- What it does: anchors the two hydraulic cylinders that tension a mower's rubber track, and guides the fork that they push.
- Datum: z along the bar, 0 midway between the track unit's two side plates, in mm.
- Side plates: inner faces at z = -129 and 129, each with a 13.5 hole on the axis, reached from outside. The bar also holds them apart.
- Cylinder feet: 25.1 bore, at 63 to 115 on both sides of the middle. They must not wander inward.
- Fork plates: at 116 to 128 on both sides, each with a slot 25.4 wide that slides over the bar, square to its axis, and stops against it.
- Load: each foot pushes sideways with up to 9.4 kN.
- Surroundings: mud, water, stones.
- Quantity: 120 a year.

Each foot pushes 40 mm inside its side plate, so between the feet the bar bends with 9.4 kN × 40 mm = 376 N m. The feet's bores fix the ends at 25 mm, where that makes 245 MPa, highest at the step. Quenched and tempered 42CrMo4 carries this with room for the notch, and stands the rubbing of the fork plates.

The middle, from z = -63 to 63, is 32 mm. Its two shoulders stop the feet from moving inward, so no loose spacers are needed, and the stress there falls to 117 MPa.

The bar is 258 mm long, exactly the gap between the plates. Both ends are tapped M12, and bolts from outside pull the plates onto them. One 25 mm diameter serves foot and slot alike. A 1 mm chamfer at each end helps both slide on. It is turned, then zinc-plated with the threads masked.

CAD program (build123d, mm):

```python
"""Tension bar. It stands between track plate and cover; each end carries a cylinder's foot and a slide."""

import math
from build123d import *

PITCH = {3: 0.5, 4: 0.7, 6: 1, 8: 1.25, 10: 1.5, 12: 1.75, 14: 2, 16: 2, 20: 2.5, 24: 3}
LEAD_IN = 1
DRILL_POINT = 140
TRACK_PLATE_Y, TRACK_PLATE_T = 338, 10
TRACK_IN = TRACK_PLATE_Y + TRACK_PLATE_T
COVER_Y = 606
SLIDE_T = 12
SLIDE_PLAY = 1
SLIDE_INSET = SLIDE_PLAY + SLIDE_T
GUIDE_PIN = 25
TENSION_BAR_D = 32
TENSIONER_EYE_W = 52
TENSIONER_Y = TRACK_IN + SLIDE_INSET + SLIDE_PLAY + TENSIONER_EYE_W / 2, COVER_Y - SLIDE_INSET - SLIDE_PLAY - TENSIONER_EYE_W / 2


def half_section(*corners):
    """Half the section of a turned piece, from corners (diameter, z) or (diameter, z, chamfer)."""
    plain, points = [Vector(c[0] / 2, 0, c[1]) for c in corners], []
    for k, (corner, p) in enumerate(zip(corners, plain)):
        neighbours = plain[k - 1], plain[(k + 1) % len(plain)]
        points += [p + (n - p).normalized() * corner[2] for n in neighbours] if len(corner) > 2 else [p]
    return Face(Wire.make_polygon(points))


def tapped_end(d, z, way, depth=None):
    """A blind tapped hole in the end face at z of a turned piece; way is +1 or -1 into the metal."""
    depth, core = depth or 2 * d + 2, d - PITCH[d]
    floor = depth + 3 * PITCH[d]
    tip = floor + core / 2 / math.tan(math.radians(DRILL_POINT / 2))
    corners = [(0, 0), (d, 0), (d, depth), (core, depth), (core, floor), (0, tip)]
    revolve(half_section(*[(across, z + way * deep) for across, deep in corners]), Axis.Z, mode=Mode.SUBTRACT)


end, shoulder = (COVER_Y - TRACK_IN) / 2, (TENSIONER_Y[1] - TENSIONER_Y[0] - TENSIONER_EYE_W) / 2
with BuildPart() as part:
    revolve(half_section((0, -end), (GUIDE_PIN, -end, LEAD_IN), (GUIDE_PIN, -shoulder), (TENSION_BAR_D, -shoulder), (TENSION_BAR_D, shoulder),
                         (GUIDE_PIN, shoulder), (GUIDE_PIN, end, LEAD_IN), (0, end)), Axis.Z)
    tapped_end(12, -end, 1)
    tapped_end(12, end, -1)

result = part.part
```
